This is the rear half of a robot vacuum's charging dock, 100,000 a year. Datum: middle of the seam with the front half, at floor level; x across, y up, z toward the robot.

- Front half: an arch 139 wide, straight sides to y 42, crown at 85, corners 16 in radius. Its tongue, 1.5 long, lies 1.25 inside that outline.
- Base: top face at y 11.
- Circuit board: from z -14 to -12.4, within x ±66. Its power socket, 9 wide about y 30, reaches 11 forward of the board, with its mouth at x -69.
- Three 2.9 x 13 screws pass forward into the front half, at (±40, 20) through lugs whose rear faces are at z -16, and at (0, 60) through the board.
- A 2 mm light pipe points up at x 0, z -9.
- Room wall: z -22, where the base already touches it.

The robot may push the dock with 10 N. It stands in living rooms, so the visible faces matter.

The housing closes the dock from behind and clamps the board to the lugs, through which the robot's push goes into the base. It is a shell of gloss ABS, injection moulded, with a 2 mm back. The wall round it thickens from 2 mm near the seam to 2.5 mm at the back, as its inner face leans by 3 degrees. It repeats the front half's arch at the seam and is 21 mm deep, so it stays 1 mm clear of the room's wall. Its sides lean by 1.5 degrees to leave the tool, and the rear edge is rounded by 2 mm.

Inside the seam the wall is rebated for the front half's tongue, which lines the halves up and hides the joint.

Each screw has a deep cup from the back, so its head is sunk. The two lower cups end at z -16 on the lugs and the upper one at z -14 on the board. The screws clamp everything together at once.

The power socket stands in a side notch that is open to the seam. A closed hole would stop the housing from sliding on. A slide forms the 2.1 mm hole for the light pipe.

The model, in CadQuery:

```python
"""Dock housing."""

import math
import cadquery as cq

WALL = 2
RIB = 1.2
DRAFT = 1
FINE_DRAFT = 0.6  # ribs, bosses and bores
SHUT_OFF = 3  # edges beside which one half of a mould shuts on the other
CORNER_R = 1
GLUE_GAP = 0.1  # bonded seat, on the diameter
CLEAR = 3.2
HEAD_ROOM = 6.4
FOOT_R = 150
BOARD_T = 1.6
DOCK_STEP_Z = 11
ARCH_X, ARCH_SHOULDER_Z, ARCH_Z, ARCH_CORNER_R = 69.5, 42, 85, 16
ARCH_SEAM_Y = 80
ARCH_BACK_T = 21
INDICATOR_Y = 89
INDICATOR_D = 2
ARCH_LAP = 1.5
DOCK_JACK_X = -69
DOCK_JACK_W = 9
DOCK_BOARD_Y, DOCK_SCREWS, DOCK_JACK_Z = 94, ((40, 20), (-40, 20), (0, 60)), 30


def tan(angle):
    return math.tan(math.radians(angle))


def post(place, d, z0, z1, draft=0):
    """A round post, d across at z0; it narrows on its way to z1 by the draft."""
    return cq.Workplane("XY", origin=(*place, z0)).circle(d / 2).extrude(z1 - z0, taper=draft)


def arch_outline(inset=0, foot=0):
    x, shoulder, crown = ARCH_X, ARCH_SHOULDER_Z, ARCH_Z
    radius = (x**2 + (crown - shoulder) ** 2) / (2 * (crown - shoulder))
    x, r = x - inset, radius - inset
    corner = crown - radius + math.sqrt(r**2 - x**2)
    return (
        cq.Sketch()
        .segment((-x, foot), (x, foot))
        .segment((x, corner))
        .arc((0, crown - inset), (-x, corner))
        .close()
        .assemble()
        .vertices(">Y")
        .fillet(ARCH_CORNER_R - inset)
    )


def arch_foot():
    """All that lies below the base's top; the faces that stand on it have draft away from the seam."""
    lift = ARCH_BACK_T * tan(FINE_DRAFT)
    return (
        cq.Workplane("YZ")
        .polyline([
            (-FOOT_R, -ARCH_BACK_T),
            (DOCK_STEP_Z + lift, -ARCH_BACK_T),
            (DOCK_STEP_Z, 0),
            (DOCK_STEP_Z + lift, ARCH_BACK_T),
            (-FOOT_R, ARCH_BACK_T),
        ])
        .close()
        .extrude(FOOT_R, both=True)
    )


def dock_cup_ends():
    """How far forward each screw's cup reaches: to the lugs, and to the board."""
    board = ARCH_SEAM_Y - DOCK_BOARD_Y
    return board - WALL, board - WALL, board


def arch_room():
    """The inside of the housing, open at its foot."""
    room = (
        cq.Workplane("XY")
        .placeSketch(arch_outline(WALL, -5))
        .extrude(WALL - ARCH_BACK_T, taper=SHUT_OFF)
        .faces("<Z")
        .edges()
        .fillet(CORNER_R)
    )
    lap = cq.Workplane("XY").placeSketch(arch_outline(RIB, -5)).extrude(-ARCH_LAP - 0.1)
    return room.union(lap)


def dock_jack_notch():
    """The jack stands in it; it is open to the seam, so that the housing slides on."""
    half = DOCK_JACK_W / 2 + 0.2
    depth = 0.2 - dock_board_face()
    spread = depth * tan(SHUT_OFF)
    return (
        cq.Workplane("XY", origin=(DOCK_JACK_X + 0.5, DOCK_JACK_Z, 0))
        .rect(7 + 2 * spread, 2 * (half + spread))
        .extrude(-depth, taper=SHUT_OFF)
    )


def dock_board_face():
    return ARCH_SEAM_Y - DOCK_BOARD_Y + BOARD_T


back = -ARCH_BACK_T
housing = (
    cq.Workplane("XY")
    .placeSketch(arch_outline())
    .extrude(back, taper=1.5)
    .faces("<Z")
    .edges()
    .fillet(WALL)
    .cut(arch_room())
)
for place, end in zip(DOCK_SCREWS, dock_cup_ends()):
    housing = (
        housing.union(post(place, HEAD_ROOM + 3.4, back + WALL, end, DRAFT))
        .cut(post(place, HEAD_ROOM, back, end - WALL, DRAFT))
        .cut(post(place, CLEAR, back, end))
    )
housing = housing.cut(arch_foot())

indicator = (
    cq.Workplane("XZ", origin=(0, ARCH_Z - 5, ARCH_SEAM_Y - INDICATOR_Y))
    .circle((INDICATOR_D + GLUE_GAP) / 2)
    .extrude(-10)
)
housing = housing.cut(indicator).cut(dock_jack_notch())

result = housing
```
